A small servo is closed from below by this piece, which also presses its circuit board home and takes the heat of the board's transistors. Measure up from the joint with the case, which is 40 x 20 mm.
- The case has a recess with round ends, 18.4 mm wide, end centres at x ±9.4, 1.5 mm deep.
- Board underside at +0.7; transistors hang 1 mm below it at the motor end.
- Between cover and board go a 1 mm thermal pad, 11 x 14 mm, at x 6, and two 2 mm cushions at x -8.6. Each is to be squeezed 0.3 mm.
- Four M2 screws on 35 x 15 mm, heads 3.5 mm across and 1.3 mm high. Nothing may stand below the cover.
- A rubber lead relief at the -x end: neck 5.2 mm square, to be squeezed to 5 mm, flange 7 mm wide behind a 1.3 mm wall, axis at +1.9.
- -20 to +60 °C; 2,000 a year.

Heat has to pass through the cover, so it is aluminium, 6061-T6, milled from flat bar in two clampings.

The plate is 2.5 mm thick. A tray sunk 1 mm into it puts the pads' seat at -1.0. The thermal pad then reaches the joint plane, 0.3 mm past the transistors' faces, and the 2 mm cushions reach 0.3 mm past the board's underside. One floor serves both thicknesses.

Round the tray stands a lip 0.5 mm high, with 0.15 mm of play in the case's recess. It locates the cover and stays 0.2 mm short of the board.

The corners are relieved by 4.4 mm square and 1.3 mm deep, so the screw heads end flush and clamp on 1.2 mm of metal. At the cable end a 5 mm slot, 0.6 mm deep, closes the relief's notch, with a wider pocket behind it for the flange.

The part in CadQuery (millimetres):

```python
"""Bottom cover. z = 0 is its underside; the joint with the case lies at COVER_Z."""

import cadquery as cq

CASE_L, CASE_W = 40, 20  # goes into the standard servo opening of 41 x 20.5, tilted with its lead first
CORNER = 0.8
COVER_Z = 2.5
EDGE = 0.3  # broken edges and lead-ins
FOOT_CUT, FOOT_Z, FOOT_R = 4.4, 1.3, 2.1  # corner reliefs for the screw heads
# here the gears only set MOTOR_X, the centre of the round ends
MOTOR_PINION_TEETH = 12
WHEEL_1_MODULE, WHEEL_1_TEETH = 0.3, 44
PINION_3_TEETH = 12
OUTPUT_MODULE, OUTPUT_TEETH = 0.5, 32
OUTPUT_X = -10
CENTRE_X = OUTPUT_X + OUTPUT_MODULE * (OUTPUT_TEETH + PINION_3_TEETH) / 2
MOTOR_X = CENTRE_X + WHEEL_1_MODULE * (WHEEL_1_TEETH + MOTOR_PINION_TEETH) / 2
LEDGE_R = 9.2
LEDGE_PLAY = 0.15
TRAY_R, TRAY_Z, TRAY_LIP = 8.2, 1.5, 0.5
CASE_SCREW_X, CASE_SCREW_Y = 35, 15
CASE_SCREW_HOLE = 2.2
LEAD_Z = 4.4
NOTCH = 5
WALL_T = 1.3
FLANGE_ROOM = 9.4
NOTCH_R = 1.1
CASE_SCREWS = [(i * CASE_SCREW_X / 2, j * CASE_SCREW_Y / 2) for i, j in ((-1, -1), (1, -1), (1, 1), (-1, 1))]
WALL_X = -CASE_L / 2 + WALL_T


def cut_corners(length, width, corner):
    """The corners of a rectangle whose own corners are cut at 45 degrees, anticlockwise."""
    x, y = length / 2, width / 2
    half = [(x - corner, -y), (x, corner - y), (x, y - corner), (x - corner, y)]
    return half + [(-a, -b) for a, b in half]


def stadium(radius, z, height):
    return cq.Workplane("XY", origin=(0, 0, z)).slot2D(2 * (MOTOR_X + radius), 2 * radius).extrude(height)


def cable_notch(z, height):
    """The slot through the end wall, and the room behind it for the strain relief's flange."""
    slot = cq.Workplane("XY", origin=(WALL_X, 0, z)).rect(4 * WALL_T, NOTCH).extrude(height)
    room = (
        cq.Workplane("XY", origin=(WALL_X + FLANGE_ROOM / 4, 0, z))
        .rect(FLANGE_ROOM / 2, FLANGE_ROOM)
        .extrude(height)
        .edges("|Z")
        .fillet(NOTCH_R)
    )
    return room.union(slot)


cover = (
    cq.Workplane("XY")
    .polyline(cut_corners(CASE_L, CASE_W, CORNER))
    .close()
    .extrude(COVER_Z)
    .faces("|Z")
    .edges()
    .chamfer(EDGE)
)
feet = (
    cq.Workplane("XY")
    .rarray(CASE_L, CASE_W, 2, 2)
    .rect(2 * FOOT_CUT, 2 * FOOT_CUT)
    .extrude(FOOT_Z)
    .edges("|Z")
    .fillet(FOOT_R)
)
cover = cover.cut(feet)

# lip, tray and cable notch
cover = cover.union(stadium(LEDGE_R - LEDGE_PLAY, COVER_Z, TRAY_LIP)).faces(">Z").edges().chamfer(EDGE)
cover = cover.cut(stadium(TRAY_R, TRAY_Z, COVER_Z))
cover = cover.cut(cable_notch(LEAD_Z - NOTCH / 2, COVER_Z))
cover = cover.faces("<Z").workplane(origin=(0, 0, 0)).pushPoints(CASE_SCREWS).hole(CASE_SCREW_HOLE)

result = cover
```
